In a servo motor's stator, each lined slot must be closed toward the rotor after winding, so that no wire can sag into the bore.

- The core is 90 mm long. The slot's liner is 96 mm long and stands 3 mm out at each end.
- The liner's two lips lie behind the teeth's tips. Their edges are 32.1 mm from the motor's axis and leave an opening of 3.6 mm.
- At that radius the liner's side walls are 6.87 mm apart, and they spread outward.
- The part slides in from one end, between lips and wires.
- Bus voltage reaches 370 V; the winding may reach 130 °C. Varnish fixes everything afterwards.
- Each motor has twelve slots, so 240,000 are needed a year.

The wedge has to bridge a 3.6 mm opening, insulate, and take as little room from the copper as it can. Polyester film does this at 130 °C, and a plain strip is cheap to cut on a steel-rule die, which counts at 240,000 a year.

It is 0.5 mm thick, stiff enough to be pushed in along the slot. Its width of 6.87 mm fills the space between the liner's walls, so it overlaps each lip by about 1.6 mm and cannot drop through the opening.

The length is 96 mm, the same as the liner. It therefore reaches 3 mm past the core at both ends and keeps that creepage distance from wire to steel. The corners are rounded to 1 mm, so that they do not catch on the wires as it slides in.

The part in CadQuery (millimetres):

```python
"""Slot wedge."""

import math
import cadquery as cq

LAM_T = 0.5
LAMS = 180
CORE_L = LAM_T * LAMS
SLOTS = 12
TOOTH_W = 9
TOOTH_TIP = 31
SLOT_FLOOR = 44.3
INSULATOR_T = 3
LINER_PROUD, LINER_LIP, WEDGE_T = INSULATOR_T, 2.1, 0.5  # 3 of creepage from wire to steel, at the core's ends and over the teeth's tips
LINER_T = 0.5  # the least wall of a running section; creased film would be half as thick


def slope(degrees):
    return math.tan(math.radians(degrees))


def polar(radius, degrees):
    return radius * math.cos(math.radians(degrees)), radius * math.sin(math.radians(degrees))


HALF_SLOT = 180 / SLOTS


def slot_flank(x, inset=0):
    """Half the width of the slot that lies along +x."""
    return x * slope(HALF_SLOT) - (TOOTH_W / 2 + inset) / polar(1, HALF_SLOT)[0]


def both_sides(side):
    return side + [(x, -y) for x, y in side[::-1]]


LINER_L = CORE_L + 2 * LINER_PROUD


def liner_path(inset):
    """From the back of one tooth's tip, round the slot, to the back of the next."""
    c, s = polar(1, HALF_SLOT)
    lip = [((TOOTH_TIP + inset) * c + aside * s, (TOOTH_TIP + inset) * s - aside * c) for aside in (TOOTH_W / 2 + LINER_LIP, TOOTH_W / 2 + inset)]
    return both_sides([*lip, (SLOT_FLOOR - inset, slot_flank(SLOT_FLOOR - inset, inset))])


WEDGE_R = liner_path(LINER_T)[0][0]  # it lies on the liner's lips
WEDGE_W = 2 * slot_flank(WEDGE_R, LINER_T)

wedge = (
    cq.Workplane("XY")
    .rect(LINER_L, WEDGE_W)
    .extrude(WEDGE_T)
    .edges("|Z")
    .fillet(1)
)

result = wedge
```
